The rod joins a deadbolt's links to its bolt and lets the bolt be reset 9.5 mm further out.

- Datum: the thrown bolt's rear face and axis; x to the rear, y up.
- Bolt: 9.2 mm bore, 22.5 mm deep. A 5 mm pin enters from below at x = −6.8, its tip 2.5 mm from the axis.
- Resetting: bolt and pin make half a turn round the rod, with 35° level, a 9.5 mm right-hand advance over 110°, then 35° level.
- Links: a 3.5 mm pivot at x = 25.15, y = 5, with 2.6 mm between the links.
- Guide: a 9.2 mm port centred at y = 4, from x = 26.6 to 27.5.
- Stroke: 25.5 mm to the rear. A 4 mm screw crosses at x = 39, y = −3.
- Load: 670 N along x and 420 N upward at the pivot.
- 200,000 a year, greased.

A helical groove, an offset neck and a thin eye in one piece point to die casting. The material is zinc, parted on the middle plane, with a slide for each level seat of the groove.

The head is 9.0 mm across and 21.5 mm long, a sliding fit in the bolt. Its groove is 5.2 mm wide at the seats and 2.3 mm from the axis at the floor, so the pin's tip runs clear by 0.2 mm.

Behind the head the neck lies high: its underside at y = −0.4 passes over the screw, whose top is at y = −1. It tapers from 5.4 to 2.4 mm thick, which leads it into the port and lets the eye fit between the links.

The tail runs 3.6 mm past the pivot, so it still lies in the port when the bolt is thrown. There the port takes the 420 N. Pin and pivot are not in line, so the rod also bends; I estimate 135 MPa, to be tested.

CAD program (FreeCAD, mm):

```python
"""Rod. x runs from the bolt's rear, y from its axis."""

import FreeCAD as App
import Part
from FreeCAD import Vector
from math import cos, radians, sin, sqrt

BACKSET, EXTENSION = 60.3, 9.5
PLUG_DROP = 6.5
OUTER_R = 10.9
TWIST, DWELL = 180, 35
LEAD = 360 * EXTENSION / (TWIST - 2 * DWELL)
PORT_D, PORT_Y, PORT_PLAY = 9.2, 4, 0.15  # the rod's way through the tube's end
BOLT_OUT = 25.4
BOLT_L = 35.7
BOLT_BORE = 9.2
BOLT_PIN_D = 5
BOLT_PIN_AT = 6.8
BOLT_PIN_TIP = 2.5
CRANK = 18
LINK = 9.5
PIVOT_Y = 11.5
THROWN = 159
EYE_T = 2.4
PIVOT_HOLE = 3.6
ROD_D, ROD_HEAD_L, ROD_SHOULDER, ROD_HEEL = BOLT_BORE - 0.2, 21.5, 0.2, 3.6
ROD_NECK_W, ROD_NECK_L, ROD_TAPER, FIN_H, FIN_RAMP = 5.4, 12, 5, 8.8, (3, 9)
RUN_FLOOR, RUN_SEAT, RUN_RAMP = BOLT_PIN_TIP - 0.2, BOLT_PIN_D + 0.2, 9.5  # the bolt pin's groove

X, Z = Vector(1, 0, 0), Vector(0, 0, 1)


def polar(radius, angle):
    return Vector(radius * cos(radians(angle)), radius * sin(radians(angle)), 0)


def pivot(angle):
    """Where the link meets the rod when the crank stands at this angle."""
    pin = polar(CRANK, angle)
    return Vector(pin.x - sqrt(LINK**2 - (PIVOT_Y - pin.y) ** 2), PIVOT_Y, 0)


ROD_PIN = pivot(THROWN)
BOLT_REAR = BOLT_L - BOLT_OUT - BACKSET
ROD_L = ROD_PIN.x - BOLT_REAR


def prism(points, direction):
    return Part.Face(Part.makePolygon(points + points[:1])).extrude(direction)


def track(floor, seat, ramp, end, corner):
    """Room for the backset's half turn: a level seat on +x, a right-hand ramp, and a level seat EXTENSION higher on -x."""
    start, inside, depth = -LEAD * DWELL / 360, floor - 0.2, 3
    helix = Part.makeHelix(LEAD, LEAD * TWIST / 360, floor)
    near, far = floor + 1 - depth / 2, floor + 1 + depth / 2
    corners = [
        Vector(near, 0, -ramp / 2),
        Vector(far, 0, -ramp / 2),
        Vector(far, 0, ramp / 2),
        Vector(near, 0, ramp / 2),
    ]
    profile = Part.makePolygon(corners + corners[:1])
    room = Part.Wire(helix).makePipeShell([profile], True, True).translated(Vector(0, 0, start))
    side = 3 * OUTER_R
    room = room.common(
        Part.makeBox(side, side, EXTENSION + seat, Vector(-side / 2, -side / 2, -seat / 2))
    )
    level = Part.makeBox(depth, 7, seat, Vector(-depth / 2, -end, -seat / 2))
    level = level.makeFillet(corner, [e for e in level.Edges if e.BoundBox.XLength > depth / 2])
    for side, z in ((1, 0), (-1, EXTENSION)):
        room = room.fuse(level.translated(Vector(side * (inside + depth / 2), 0, z)))
    # the core's seam lies on -y, clear of the track
    core = Part.makeCylinder(floor, LEAD, Vector(0, 0, -LEAD / 2)).rotated(Vector(), Z, -90)
    return room.cut(core)


end, low, high = ROD_L + ROD_HEEL, PORT_Y - FIN_H / 2, PORT_Y + FIN_H / 2
groove = track(RUN_FLOOR, RUN_SEAT, RUN_RAMP, RUN_SEAT / 2, BOLT_PIN_D / 2)
neck = [(0, ROD_NECK_W / 2), (ROD_NECK_L, ROD_NECK_W / 2), (ROD_NECK_L + ROD_TAPER, EYE_T / 2)]

# the neck tapers, so that it leads itself into the port
rod = prism(
    [Vector(x, low, -z) for x, z in neck] + [Vector(x, low, z) for x, z in neck[::-1]],
    Vector(0, ROD_D, 0),
).common(Part.makeCylinder(ROD_D / 2 - 0.05, 2 * end, Vector(-end, 0, 0), X))

outline = [(0, low), (end, low), (end, high), (FIN_RAMP[1], high), (FIN_RAMP[0], PORT_Y), (0, PORT_Y)]
fin = prism([Vector(x, y, -EYE_T / 2) for x, y in outline], Vector(0, 0, EYE_T))
for x, y, radius in ((end, low, 1.4), (end, high, 1), (FIN_RAMP[1], high, 2)):
    corner = Vector(x, y, 0)
    edge = min(fin.Edges, key=lambda e: e.CenterOfMass.distanceToPoint(corner))
    fin = fin.makeFillet(radius, [edge])
fin = fin.cut(
    Part.makeCylinder(PIVOT_HOLE / 2, 2 * EYE_T, Vector(ROD_L, PIVOT_Y - PLUG_DROP, -EYE_T))
)

rod = rod.fuse(fin).removeSplitter().common(
    Part.makeCylinder(PORT_D / 2 - PORT_PLAY, 3 * end, Vector(-1.5 * end, PORT_Y, 0), X)
)

head = Part.makeCylinder(ROD_D / 2, ROD_HEAD_L, Vector(ROD_SHOULDER - ROD_HEAD_L, 0, 0), X)
rear = min(head.Faces, key=lambda f: f.CenterOfMass.x)
head = head.makeChamfer(0.5, rear.Edges)

# the groove's x, y and z run along the rod's -y, z and -x
groove.Placement = App.Placement(
    Vector(-BOLT_PIN_AT, 0, 0),
    App.Rotation(Vector(0, -1, 0), Vector(0, 0, 1), Vector(-1, 0, 0), "ZXY"),
)
rod = rod.fuse(head).cut(groove).removeSplitter()

result = rod
Part.show(result)
```
